Each leg of a folding carrying handle needs a pivot that lets it stand upright or fold 90 degrees to one side, and that keeps it from rattling in either position. The leg is a 9 mm stainless rod with a 3.2 mm cross hole, 4.5 mm from its end, for a 3 mm spring pin 16 mm long. The rod's end is chamfered 2.6 mm all round, so that its corners swing only 4.9 mm from the pivot. The pivot stands on a boss 32 mm across. From the boss's top face down there is a 12.2 mm bore 3.5 mm deep, then a 9 mm hole, and an M8 nut 6.8 mm high that bears 8 mm down; a deck closes the space 20 mm down. A rubber plug, 6 mm across and 5 mm long, is available as a friction pad. Lifting pulls each leg up with 100 N. The handle stays outdoors. Make 1,600 a year.

Nearly everything here is round, so the post is turned from 303 stainless, which cuts freely and needs no coating. The slot is then milled and the pin hole drilled.

A 12 mm pilot, 3 mm long, centres the post in the boss, and an M8 stud reaches 16 mm down through the nut. The head is 16 mm across and 13 mm high. A 10 mm well and slot take the 9 mm rod and leave walls 3 mm thick for the pin.

The pivot is 8 mm above the boss. The slot opens to one side only, so the closed side stops the leg, some 5.5 degrees past upright. Its round sill lies 3.5 mm up, just where the folded rod's underside comes to rest.

The pad sits in a 6.2 mm pocket whose floor is 0.8 mm below the boss's face. Its free top is then at 4.2 mm. The rod's end and its side both pass at 3.5 mm, so the pad is squeezed 0.7 mm in either position.

CAD program (CadQuery, mm):

```python
"""Handle post. The slot opens toward -y; its round sill stops the folded handle."""

import cadquery as cq

HANDLE_D = 9
POST_D, POST_H, POST_PILOT_D, POST_PILOT, POST_STUD, POST_SLOT = 16, 13, 12, 3, 16, 10
PIVOT_H = 8
PIVOT_D = 3
LEG_END = 4.5
PAD_T = 5
PAD_SQUEEZE = 0.7
PAD_POCKET_D = 6.2
POST_FLOOR = 2.9
PAD_SEAT = PIVOT_H - LEG_END + PAD_SQUEEZE - PAD_T

POST_RELIEF_D, POST_RELIEF = 6.2, 3
POST_OUTSIDE = [(0, -POST_STUD), (4, -POST_STUD), (4, -POST_PILOT - POST_RELIEF), (POST_RELIEF_D / 2, -POST_PILOT - POST_RELIEF),
                (POST_RELIEF_D / 2, -POST_PILOT), (POST_PILOT_D / 2, -POST_PILOT), (POST_PILOT_D / 2, 0), (POST_D / 2, 0), (POST_D / 2, POST_H), (0, POST_H)]
POST_SILL = PIVOT_H - HANDLE_D / 2

post = (
    cq.Workplane("XZ")
    .polyline(POST_OUTSIDE).close()
    .revolve(360, (0, 0, 0), (0, 1, 0))
    .faces("<Z").edges().chamfer(0.9)
    .faces(">Z").edges().chamfer(0.5)
)

bore = cq.Workplane("XY", origin=(0, 0, POST_FLOOR)).circle(POST_SLOT / 2).extrude(POST_H)
# for the pad that holds the handle
pocket = cq.Workplane("XY", origin=(0, 0, PAD_SEAT)).circle(PAD_POCKET_D / 2).extrude(POST_FLOOR - PAD_SEAT)
slot = (
    cq.Workplane("XZ")
    .center(0, POST_SILL + POST_H)
    .slot2D(2 * POST_H, POST_SLOT, 90)
    .extrude(POST_D)
)
pivot = cq.Workplane("YZ", origin=(0, 0, PIVOT_H)).circle(PIVOT_D / 2).extrude(POST_D, both=True)

result = post.cut(bore).cut(pocket).cut(slot).cut(pivot)
```
